In a gripper's head a pinion drives two sliding steel racks. The part wanted here closes the head over the pinion and keeps both racks down and in line. Origin: the pinion's axis, at the height of the head's top face; x is the racks' direction.

- Head: 72 mm diameter, with M3 threads at x = ±24, y = 0, for screws that enter 5.2 mm.
- Racks: one on each side. Their shoulders lie 0.1 mm below the top face, from |y| = 10.4 outward, and a rib rises from each at |y| = 12 to 18. The ribs' inner faces are to be guided with about 0.05 mm of play.
- Pinion: ends 0.5 mm below the top face.
- Fingers sweep across, 7 mm above the top face.
- Each rack lifts with up to 200 N.
- Greased sliding contact, dust, splashes. One per gripper, 7,000 a year.

This is a lid and a slideway at once. Its long edges guide the ribs, so the width is 23.9 mm: 0.05 mm short of each rib. The screws don't centre it: their 3.4 mm holes let it shift by 0.2 mm either way, four times that play. So a 0.05 mm feeler strip must lie along each rib while the screws are tightened. The underside overlaps each rack's shoulder by 1.25 mm and holds it down.

Steel racks rub on both faces, so I mill the piece from 6061 and hard anodise it; bare aluminium would gall. A coat 0.05 mm thick grows about 0.025 mm out of each face, half the play at a rib, so the width is milled to 23.85 mm and reaches 23.9 mm with its coat.

The fingers leave 7 mm of height. At 6 mm thick the cover stays 1 mm clear of them. Counterbores 3.2 mm deep sink the M3 heads just under the surface and leave 2.8 mm of metal beneath, so an 8 mm screw enters the head by the 5.2 mm allowed.

The ends follow the head's 36 mm radius, so nothing stands out. Corners are rounded to 1.5 mm and the top edge has a 1 mm chamfer, since hands come near here. The underside is flat for full contact, with a 0.3 mm chamfer all round. A hard coat chips on a sharp edge, and the long edges run in the corner between shoulder and rib, where a cutter's radius of more than 0.05 mm would touch a sharp edge once the rack lifts against the underside. The chamfer clears a radius of up to 0.3 mm and leaves 1.25 mm of overlap on each shoulder.

The part in build123d (millimetres):

```python
"""Pinion cover. The head's top face, on which it lies, is at z = 108."""

from math import cos, radians, sin, tan
from build123d import *

HEAD_R = 36
HEAD_TOP = 108
KEEPER = 6
RIB_Y = (12, 18)
SLIDE = 0.05
COVER_SCREWS = 24
METRIC = {2.5: (0.45, 2.9, 4.5, 2), 3: (0.5, 3.4, 5.5, 2.5), 4: (0.7, 4.5, 7, 3), 5: (0.8, 5.5, 8.5, 4), 6: (1, 6.6, 10, 5), 8: (1.25, 8.5, 13, 6)}


def slope(angle):
    return tan(radians(angle))


def polar(r, angle, *z):
    return (r * cos(radians(angle)), r * sin(radians(angle)), *z)


def circle_of(r, count, first=0):
    return [polar(r, first + 360 * k / count) for k in range(count)]


def on_top(points, z):
    """Seats on a face that looks up."""
    return [Pos(x, y, z) for x, y in points]


def outline(points):
    """A face through points. A third number rounds that corner, or chamfers it if negative."""
    with BuildSketch() as sketch:
        with BuildLine():
            Polyline([p[:2] for p in points], close=True)
        make_face()
        for x, y, size in (p for p in points if len(p) == 3):
            corner = sketch.vertices().sort_by_distance((x, y, 0))[0]
            fillet(corner, size) if size > 0 else chamfer(corner, -size)
    return sketch.face()


def turned(points):
    """A body of revolution about z through (radius, height) points."""
    section = Plane.XZ * outline(points)
    with BuildPart() as body:
        revolve(section, Axis.Z)
    return body.part


def drill(seats, d, depth, bore=None, point=True):
    """Drills the piece in hand at each seat; bore is a counterbore's diameter and depth."""
    mouth = [(bore[0] / 2, 0), (bore[0] / 2, -bore[1]), (d / 2, -bore[1])] if bore else [(d / 2, 0)]
    tool = turned([(0, 0), *mouth, (d / 2, -depth), (0, -depth - point * d / 2 * slope(20))])
    add([seat * tool for seat in seats], mode=Mode.SUBTRACT)


with BuildPart() as cover:
    with BuildSketch(Plane.XY.offset(HEAD_TOP)) as plan:
        Circle(HEAD_R)
        Rectangle(100, 2 * (RIB_Y[0] - SLIDE), mode=Mode.INTERSECT)
        fillet(plan.vertices().filter_by(lambda v: abs(v.Y) > 1), 1.5)
    extrude(amount=KEEPER)
    chamfer(cover.faces().sort_by(Axis.Z)[-1].edges(), 1)
    chamfer(cover.faces().sort_by(Axis.Z)[0].edges(), 0.3)  # keeps the hard coat from chipping, and clears the radius in the racks' corners
    drill(on_top(circle_of(COVER_SCREWS, 2), HEAD_TOP + KEEPER), METRIC[3][1], KEEPER, (6, 3.2))

result = cover.part
```
